Twenty-five times a year we need a lid for a steel box, 1,000 mm long, that hangs beside a sprayer's frame rail and holds the suction filter, valve bank and tank drain valve. Measured out from the rail's face, the box's end plates run level to 460 mm and then fall at 45° to the outer wall at 560. Four tapped M6 tabs stand at 200 and 420 mm, 467 to each side of the middle. The filter's 90 mm neck rises 12 mm above the lid at 370 mm out and 150 toward one end; its screw lid is 104 mm across. The drain valve, 280 mm from the middle toward that same end, and the valve bank, 340 toward the other, must be reached without taking the lid off. It is rained on and hosed, and the box drains through two 9 mm holes in its floor.

The end plates set the section, so the cover is one 3 mm S235 sheet with a single 45° bend. It is laser-cut and folded, with no tool to pay for.

The filter's neck passes a 96 mm hole, 3 mm clear all round, and the 104 mm screw lid overhangs its edge, so the filter can be opened with the cover in place. Rain can still creep under the screw lid and through this gap; it leaves by the holes in the box's floor. Hands reach the valves through three windows of 240 x 92 mm in the sloping face, 328 mm apart. Holes of 8.7 mm beside them take pressed-in M6 nuts for small hatches, because a 3 mm sheet has too little thread for screws that are often undone.

The lower edge is cut square to the slope, so water drips from its lower corner, which lies 2 mm further in than the upper one. With the upper corner only 2 mm past the box's outer wall, the lower one would end 0.1 mm short of the wall's outer face and 2 mm above the wall's top, and drips and spray would get in. The slope is therefore 7 mm longer, which brings that corner 5 mm past the wall and 3 mm below its top. A gap of 1 mm stays between the wall's top and the slope, so a hose aimed up from below can still force some water in; it too leaves by the holes in the floor. Four 6.6 mm holes match the tabs.

The model, in build123d:

```python
"""Big cover. The rail's face lies at x = 370, the box's middle at y = 0 with the filter toward -y, and the lid's top at z = 748; z points up."""

from build123d import *

CLEAR = {3: 3.2, 6: 6.6, 8: 9, 10: 11, 12: 13.5, 16: 17.5, 20: 20.5}
CLINCH_HOLE = 8.7  # self-clinching nut M6
RAIL_W = 80
RAIL_X = 330
RAIL_OUT = RAIL_X + RAIL_W / 2
TAB_REACH = 30
BOX_T = 3
BIG_L = 1000
BIG_X = 930
BIG_Z = (370, 748)
BIG_BEVEL = 100
HATCHES = (-328, 0, 328)
HATCH_L = 310
HATCH_W = 124
NECK_AT = (740, -150)
NECK_PLAY = 6
FILTER_NECK_D = 90
Y = Vector(0, 1, 0)
Z = Vector(0, 0, 1)
SIDES = (-1, 1)
CUT = Mode.SUBTRACT


def across(y):
    """The plane at y, seen from -y: x to the right, z up. It extrudes toward -y."""
    return Plane.XZ.offset(-y)


def barrel(start, way, length, d, mode=Mode.ADD):
    with Locations(Plane(Vector(start), z_dir=way)):
        Cylinder(d / 2, length, align=(Align.CENTER, Align.CENTER, Align.MIN), mode=mode)


def outline(points, r=0, mode=Mode.ADD):
    """A polygon in the sketch at hand. A point's third number, or else r, rounds that corner."""
    with BuildSketch() as shape:
        turning = sum(a[0] * b[1] - b[0] * a[1] for a, b in zip(points, [*points[1:], points[0]]))
        Polygon(*[p[:2] for p in (points if turning > 0 else points[::-1])], align=None)
        for p in points:
            if radius := (p[2] if len(p) > 2 else r):
                fillet(shape.vertices().sort_by_distance((p[0], p[1], 0))[0], radius)
    add(shape.sketch, mode=mode)


def folded(points, t, r=None):
    """The section of a sheet, t thick on the left of the line through the points, with bends of inside radius r."""
    line = [Vector(*p) for p in points]
    ways = [(b - a).normalized() for a, b in zip(line, line[1:])]
    near, far = [], []
    for p, a, b in zip(line, [ways[0], *ways], [*ways, ways[-1]]):
        turn, q = a.cross(b).Z, p + Z.cross(a + b) * (t / (1 + a.dot(b)))
        inside, outside = ((r or t), (r or t) + t) if abs(turn) > 1e-6 else (0, 0)
        near.append((p.X, p.Y, outside if turn > 0 else inside))
        far.append((q.X, q.Y, inside if turn > 0 else outside))
    outline(near + far[::-1])


BIG_KNEE = BIG_Z[1] - BIG_BEVEL
BEVEL_PLANE = Plane((BIG_X - BIG_BEVEL / 2, 0, BIG_Z[1] - BIG_BEVEL / 2), x_dir=Y, z_dir=(1, 0, 1))
HATCH_SCREWS = [(y + s * (HATCH_L / 2 - 16), 0) for y in HATCHES for s in SIDES]
BIG_SCREWS = [(x, s * (BIG_L / 2 - BOX_T - TAB_REACH)) for x in (570, 790) for s in SIDES]
neck = FILTER_NECK_D
bolts = ()

with BuildPart() as cover:
    with BuildSketch(across(BIG_L / 2)):
        folded([(BIG_X + 7, BIG_KNEE - 7), (BIG_X - BIG_BEVEL, BIG_Z[1]), (RAIL_OUT + 1, BIG_Z[1])], BOX_T)  # the slope's lower corner drips clear of the outer wall
    extrude(amount=BIG_L)
    for x, y in BIG_SCREWS:
        barrel((x, y, BIG_Z[1]), -Z, BOX_T, CLEAR[6], CUT)
    for (x, y), d in [(NECK_AT, neck + NECK_PLAY), *((at, CLEAR[8]) for at in bolts)]:
        barrel((x, y, BIG_Z[1]), -Z, BOX_T, d, CUT)
    with BuildSketch(BEVEL_PLANE):
        with Locations(*[(y, 0) for y in HATCHES]):
            RectangleRounded(HATCH_L - 70, HATCH_W - 32, 15)
        with Locations(*HATCH_SCREWS):
            Circle(CLINCH_HOLE / 2)
    extrude(amount=-BOX_T, mode=CUT)

result = cover.part
```
